In a clamped power semiconductor, one piece keeps the chip and its neighbours on one axis and insulates them from the steel tube around them. Heights are from the chip's top face.

Requirements:
- Chip 22 mm across and 0.4 mm thick, on a metal disc 22 mm across and 1.5 mm thick. The piece must hold both together for handling.
- Above the chip: contact washers, a post's foot and a ceramic washer, all 19 mm across, dropped in from above and ending at 9.1 mm.
- A flat steel washer at 9.1 mm covers everything and may press on the piece.
- Steel tube round it: bore 23.6 mm, with 800 V to the 19 mm parts.
- The piece must not get under the disc, where 3.1 kN is clamped.
- -60 to 125 °C, in dry nitrogen.
- 30,000 a year.

Holding two discs by grip alone asks for rubber, and the temperature range asks for silicone. It is pressed in a two-part mould whose cores meet at the inner ledge.

The lower pocket is 21.6 mm across, 0.4 mm under the discs, so it stretches about 2% and holds them. It ends 0.2 mm above the disc's underside and stays out of the clamped joint. The ledge rests on the chip's rim.

Above the ledge the bore is 19.4 mm, 0.2 mm a side on the parts dropped in, with a lead-in 1 mm wide and 2 mm deep. The wall there is 1.8 mm of insulation. The ring is moulded to 9.5 mm above the chip, so the steel washer squeezes it by 0.4 mm and keeps the ledge pressed on the rim. At 23 mm outside it has 0.3 mm a side in the tube for the rubber to swell into, and about 0.1 mm where it is stretched over the discs.

The part in CadQuery (millimetres):

```python
"""Centring ring. Stretched over wafer and anode disc, it holds them and the cathode washers as one element.
The thrust washer presses its ledge onto the wafer's rim.
Z points up from the case's seating face; the wafer's top face is at z = 15."""

import cadquery as cq

SEAT_Z = 13
PLAY = 0.2
EDGE = 0.3
WAFER_D = 22
FOIL_T, ANODE_T, WAFER_T, CATHODE_T, FOOT_H = 0.1, 1.5, 0.4, 0.5, 2.5
SPACER_H = 6
ANODE_Z = SEAT_Z + FOIL_T
WAFER_Z = ANODE_Z + ANODE_T
CATHODE_Z = WAFER_Z + WAFER_T
POST_Z = CATHODE_Z + FOIL_T + CATHODE_T
SPACER_Z = POST_Z + FOOT_H
THRUST_Z = SPACER_Z + SPACER_H
CENTRING_D, CENTRING_BORE, CENTRING_LEAD_IN, CENTRING_GRIP = 23, 19.4, 1, 0.4
CENTRING_Z, CENTRING_TOP_Z = ANODE_Z + PLAY, THRUST_Z + CENTRING_GRIP


def turned(*profile):
    """A solid of revolution from (radius, height) corners."""
    return cq.Workplane("XZ").polyline(profile).close().revolve(360, (0, 0, 0), (0, 1, 0))


outer, pocket, bore = CENTRING_D / 2, (WAFER_D - CENTRING_GRIP) / 2, CENTRING_BORE / 2

result = turned((pocket + EDGE, CENTRING_Z), (outer, CENTRING_Z), (outer, CENTRING_TOP_Z),
                (bore + CENTRING_LEAD_IN, CENTRING_TOP_Z), (bore, CENTRING_TOP_Z - 2 * CENTRING_LEAD_IN),
                (bore, CATHODE_Z), (pocket, CATHODE_Z), (pocket, CENTRING_Z + EDGE))
```
